Design the inner half of a small gearbox for a toy-sized robot car. A second half closes it at the parting plane. Datum: the output axis on that plane, with x towards the motor, in mm.

- Output journal 5.4, with a shoulder 11 from the parting; 7 N at 200 rpm, greased.
- Steel gear pin 2 x 16 at x 11.25, its foot 6.5 deep. A gear on it rests 4.1 deep.
- Largest gear: radius 9.4, about the output axis.
- Motor along x from x 26.3: can 20.1 round, 15.1 over flats parallel to the parting, with a nose 6.1 x 1.6 in front. An elastic strap round its tail must hook on here.
- Two M3 screws at x 20.5, y ±8.75, clamp hangers on the outer faces, 9.4 from the parting.
- The car's deck lies 12.5 from the output axis. The same gearbox serves left and right, turned over.
- A lug with a 2.8 hole at x -14.
- 40,000 a year.

The bores have to stay in line with the other half, so I want a tough plastic that shrinks little: injection-moulded ABS, with 1.3 mm walls and 1° of draft.

A 1.3 mm wall is too short a bearing. A collar outside lengthens the 5.52 mm bore to 2.3 mm of running length, and 7 N then makes only 0.6 MPa. Inside, a 4.4 mm boss rises to the gear's resting height and holds the pin 2.4 mm deep.

Four tapered pegs locate the other half, and two pilot holes take tapping screws. Left solid, the corners under the pegs would be about 4 mm thick against walls of 1.3 mm, so they would sink and could pull the case out of true. Each therefore has a core hole, 1.6 mm wide and 7.5 mm deep from the outer face. The front two lie right under their pegs. At the rear that would leave 3.2 mm solid beside the screw pilots, so those two stand 1 mm further in and leave 2.7 mm at most, where a slight sink may remain. The bosses of the M3 screws run through the hollow, so clamping doesn't crush the walls.

Drafted sides would rock on the deck. Two ribs, 1 mm high and square across the box, give it a flat seat. They stand on both sides, because the gearbox is turned over for the other wheel. The motor's socket reaches 11 mm along the can and carries a ramped hook for the strap.

CAD program (build123d, mm):

```python
"""Gearbox case."""

import math
from build123d import *

M3_CLEAR = 3.2
BOX_FRONT, BOX_REAR, BOX_W, BOX_T, BOX_WALL, BOX_CORNER = -11.3, 26.3, 23, 18.8, 1.3, 5
BOX_IN, BOX_OUT = BOX_T / 2 - BOX_WALL, BOX_T / 2
DRAFT = 1
MOUNT_X, MOUNT_PITCH, MOUNT_BOSS = 20.5, 17.5, 5.4  # TT mounting holes
SEAT_H, SEATS = 1, [(-3, 1.2), (MOUNT_X, 3)]  # ribs that lie flat on the deck and give the upper nut room: x and width
LID_SCREW_X, LID_SCREW_PITCH, LID_SCREW_BOSS = 23.3, 10.6, 5.2
LID_SCREW_D = 1.7
PEGS = [(-8.4, 8.6), (-8.4, -8.6), (24.2, 9.4), (24.2, -9.4)]
PEG_D, PEG_L, PEG_BOSS = 1.6, 2.4, 3.6
CORES = [*PEGS[:2], (24.2, 8.4), (24.2, -8.4)]  # the rear ones stand between peg and lid screw
CORE_D, CORE_L = 1.6, 7.5
LUG_X, LUG_L, LUG_W, LUG_T, LUG_HOLE = -14, 5.2, 5.2, 2.6, 2.8
NECK_L, NECK_WALL = 11, 1  # socket for the motor
HOOK_X, HOOK_L, HOOK_W, HOOK_H = 31, 3, 2.8, 0.8  # for the strap
PIN_D = 2
PIN_L = 16
PIN_FOOT = -6.5
PIN_BOSS = 4.4
PIN_SEAT = PIN_D + 0.03  # the pin is shut in between case and lid
SHAFT_D = 5.4
SHAFT_TIP = 18.4
SHAFT_SHOULDER = 11
COLLAR_D = 7
JOURNAL_RUN = 0.12
LEAD_IN = 0.3
MODULE = 0.5
PINION_TEETH, WHEEL_TEETH = 15, 30  # slow stage
PIN_X = MODULE * (PINION_TEETH + WHEEL_TEETH) / 2
CROWN_Z = -4.1
CAN_D = 20.1
CAN_FLATS = 15.1
NOSE_D = 6.1
NOSE_L = 1.6
NECK_FLAT = CAN_FLATS / 2 + 0.1 + NECK_WALL
UP = (Align.CENTER, Align.CENTER, Align.MIN)
DOWN = (Align.CENTER, Align.CENTER, Align.MAX)


def lean(height, degrees=DRAFT):
    """What a drafted wall loses over its height."""
    return height * math.tan(math.radians(degrees))


def flatted(diameter, flats):
    """A circle with two flats, which face +y and -y."""
    with BuildSketch(mode=Mode.PRIVATE) as outline:
        Circle(diameter / 2)
        Rectangle(diameter + 1, flats, mode=Mode.INTERSECT)
    return outline.sketch


def box_outline(inset=0.0):
    with BuildSketch(mode=Mode.PRIVATE) as outline:
        with Locations(((BOX_FRONT + BOX_REAR) / 2, 0)):
            Rectangle(BOX_REAR - BOX_FRONT - 2 * inset, BOX_W - 2 * inset)
        fillet(outline.vertices().group_by(Axis.X)[0], BOX_CORNER - inset)
    return outline.sketch


def motor_room(length=NECK_L + 1):
    """What the motor's can and nose take out of the half above the parting."""
    with BuildPart(mode=Mode.PRIVATE) as room:
        with BuildSketch(Plane.YZ.offset(BOX_REAR - 1)):
            add(flatted(CAN_D + 0.2, CAN_FLATS + 0.2))
        extrude(amount=length + 1)
        split(bisect_by=Plane((BOX_REAR, 0, CAN_FLATS / 2), z_dir=(1, 0, -lean(1, 0.6))))  # the can's seat has draft too
        with BuildSketch(Plane.YZ.offset(BOX_REAR + 1)):
            Circle(NOSE_D / 2 + 0.05)
        extrude(amount=-NOSE_L - 1.4)
    return room.part


def gear_room():
    """The hollow of one half, less the bosses of its pegs and screws."""
    bosses = [(PEG_BOSS, PEGS[:2]), *[(d, [(x, pitch / 2), (x, -pitch / 2)]) for d, x, pitch in
                                      ((MOUNT_BOSS, MOUNT_X, MOUNT_PITCH), (LID_SCREW_BOSS, LID_SCREW_X, LID_SCREW_PITCH))]]
    with BuildPart(mode=Mode.PRIVATE) as room:
        extrude(box_outline(BOX_WALL), BOX_IN, taper=DRAFT)
        fillet(room.edges().group_by(Axis.Z)[-1], 0.4)
        for diameter, places in bosses:
            with Locations(*places):
                Cone(diameter / 2, diameter / 2 + lean(BOX_OUT), BOX_OUT, align=UP, mode=Mode.SUBTRACT)
    return room.solids().sort_by(SortBy.VOLUME)[-1]  # the corners behind the bosses are cored from outside instead


def gearbox_half():
    """What case and lid share, from the parting at z = 0 up to the outer face."""
    with BuildPart(mode=Mode.PRIVATE) as half:
        with BuildSketch(Plane.YZ.offset(BOX_REAR - 0.5)):
            add(flatted(CAN_D + 0.2 + 2 * NECK_WALL, 2 * NECK_FLAT))
        extrude(amount=NECK_L + 1)
        with BuildSketch():
            with Locations((BOX_REAR, 0)):
                Rectangle(2 * NECK_L, 2 * BOX_W)
        extrude(amount=BOX_OUT, taper=DRAFT, mode=Mode.INTERSECT)
        shell = extrude(box_outline(), BOX_OUT, taper=DRAFT, mode=Mode.PRIVATE)
        add(shell.fillet(0.6, shell.edges().group_by(Axis.Z)[-1]))
        with BuildSketch(Plane.XZ):  # seats, square across the box where its walls have draft
            for x, width in SEATS:
                with Locations((x, 0)):
                    Trapezoid(width + 0.4, BOX_OUT - 0.6, 90 - DRAFT, align=(Align.CENTER, Align.MIN))
        extrude(amount=BOX_W / 2 + SEAT_H, both=True)
        add(gear_room(), mode=Mode.SUBTRACT)
        add(motor_room(), mode=Mode.SUBTRACT)
        with BuildSketch(Plane.XZ):  # hook, with a ramp for the strap
            Polygon((HOOK_X, NECK_FLAT), (HOOK_X + HOOK_L, NECK_FLAT), (HOOK_X + 1, NECK_FLAT + HOOK_H), (HOOK_X, NECK_FLAT + HOOK_H), align=None)
        extrude(amount=HOOK_W / 2, both=True)
        with Locations((0, 0, BOX_OUT)):  # the bearing is longer than the wall is thick
            Cone(COLLAR_D / 2 + 0.5, COLLAR_D / 2 + 0.2, SHAFT_SHOULDER - BOX_OUT - LEAD_IN, align=UP)
        Cylinder((SHAFT_D + JOURNAL_RUN) / 2, SHAFT_TIP, align=UP, mode=Mode.SUBTRACT)
        with Locations((0, 0, BOX_IN)):
            Cone((SHAFT_D + JOURNAL_RUN + LEAD_IN) / 2, (SHAFT_D + JOURNAL_RUN) / 2, LEAD_IN, align=UP, mode=Mode.SUBTRACT)
        with Locations((MOUNT_X, 0)), GridLocations(0, MOUNT_PITCH, 1, 2):
            Cone(M3_CLEAR / 2 + 0.05, M3_CLEAR / 2 + 0.05 - lean(BOX_OUT, 0.6), BOX_OUT, align=UP, mode=Mode.SUBTRACT)
    return half.part


with BuildPart() as case:
    add(gearbox_half(), rotation=(180, 0, 0))
    with BuildSketch():
        with Locations((BOX_FRONT + 0.5, 0)):
            Rectangle(LUG_L + 0.5, LUG_W, align=(Align.MAX, Align.CENTER))
        with Locations((LUG_X, 0)):
            Circle(LUG_HOLE / 2, mode=Mode.SUBTRACT)
    extrude(amount=-LUG_T)
    with Locations(*PEGS):
        Cone(PEG_D / 2, PEG_D / 2 - 0.15, PEG_L, align=UP)
    with Locations(*[(x, y, -BOX_OUT) for x, y in CORES]):  # against sinks in the corners
        Cone(CORE_D / 2, CORE_D / 2 - lean(CORE_L), CORE_L, align=UP, mode=Mode.SUBTRACT)
    with Locations((PIN_X, 0, -BOX_IN)):  # carries the gear pin and the crown gear
        Cone(PIN_BOSS / 2 + 0.1, PIN_BOSS / 2, BOX_IN + CROWN_Z, align=UP)
    with Locations((PIN_X, 0, PIN_FOOT)):
        Cylinder(PIN_SEAT / 2, PIN_L, align=UP, mode=Mode.SUBTRACT)
    with Locations((PIN_X, 0, CROWN_Z)):
        Cone(PIN_SEAT / 2, PIN_SEAT / 2 + LEAD_IN, LEAD_IN, align=DOWN, mode=Mode.SUBTRACT)
    with Locations((LID_SCREW_X, 0)), GridLocations(0, LID_SCREW_PITCH, 1, 2):
        Cone(0.35 * LID_SCREW_D, 0.41 * LID_SCREW_D, BOX_OUT, align=DOWN, mode=Mode.SUBTRACT)  # pilots

result = case.part
```
